Design the rail that runs from front to back at the middle of a vanity, directly under its stone top.

- It fits between the front and rear top rails, whose inner faces are 445 mm apart. Both are 41 mm high, and all three tops must be level.
- Each has two 10 mm bores, 21 mm deep, at the joint, measured from its middle. Front rail: 12 mm left and 6.5 up, 12 mm right and 6.5 down. Rear rail: 12 mm right and 6.5 up, 12 mm left and 6.5 down.
- The stone bears on it with a strip 50 mm wide.
- A partition below enters its underside by 4.5 mm with a 10 mm tongue, centred 1 mm to the right.
- Worst load: 1,000 N at mid-length.
- 300 a year, in damp air.

A stone strip 50 mm wide wants a rail as wide, and level tops want the same 41 mm height as the neighbours. In mahogany that section also carries the load alone. With the groove taken off the full width, 1000 x 445 / 4 over 10,800 mm³ gives about 10 MPa. The glued partition below takes part of that.

The rail is sawn to 445 mm. Two 10 mm bores, 21 mm deep, go into each end on the diagonal that the neighbours have. They take 40 mm dowels with glue room.

The underside has one groove, 10.2 mm wide and 5 mm deep, 1 mm off the middle and open at both ends. It's a single straight pass, and the partition can be put in before the front and rear rails close the joint.

CAD program (CadQuery, mm):

```python
"""Centre top rail. Origin at its middle; x runs from front to rear, +y is left and z is up."""

import cadquery as cq

DEPTH = 545  # over the posts
POST = 50
RAIL_H = 41
SHORT = DEPTH - 2 * POST  # between the posts
PLAY, GROOVE = 0.2, 5  # play across a groove
DOWEL_D, DOWEL_L, GLUE_ROOM = 10, 40, 1
DOWEL_SPREAD, DOWEL_STAGGER = 12, 6.5  # staggered, to meet the bores in the front and rear rails
PANEL_T = 12
PANEL_TONGUE = 10
PARTITION_Y = (PANEL_TONGUE - PANEL_T) / 2  # the tongue, from the middle of a post or rail
SIDES = (-1, 1)


def end_dowels(length, end):
    return (
        cq.Workplane("YZ", origin=(end * length / 2, 0, 0))
        .pushPoints([(s * end * DOWEL_SPREAD, -s * DOWEL_STAGGER) for s in SIDES])
        .circle(DOWEL_D / 2)
        .extrude(-end * (DOWEL_L / 2 + GLUE_ROOM))
    )


length = SHORT

panel_groove = (
    cq.Workplane("XY", origin=(0, PARTITION_Y, -RAIL_H / 2))
    .rect(length, PANEL_TONGUE + PLAY)
    .extrude(GROOVE)
)

result = cq.Workplane("XY").box(length, POST, RAIL_H).cut(panel_groove)
for end in SIDES:
    result = result.cut(end_dowels(length, end))
```
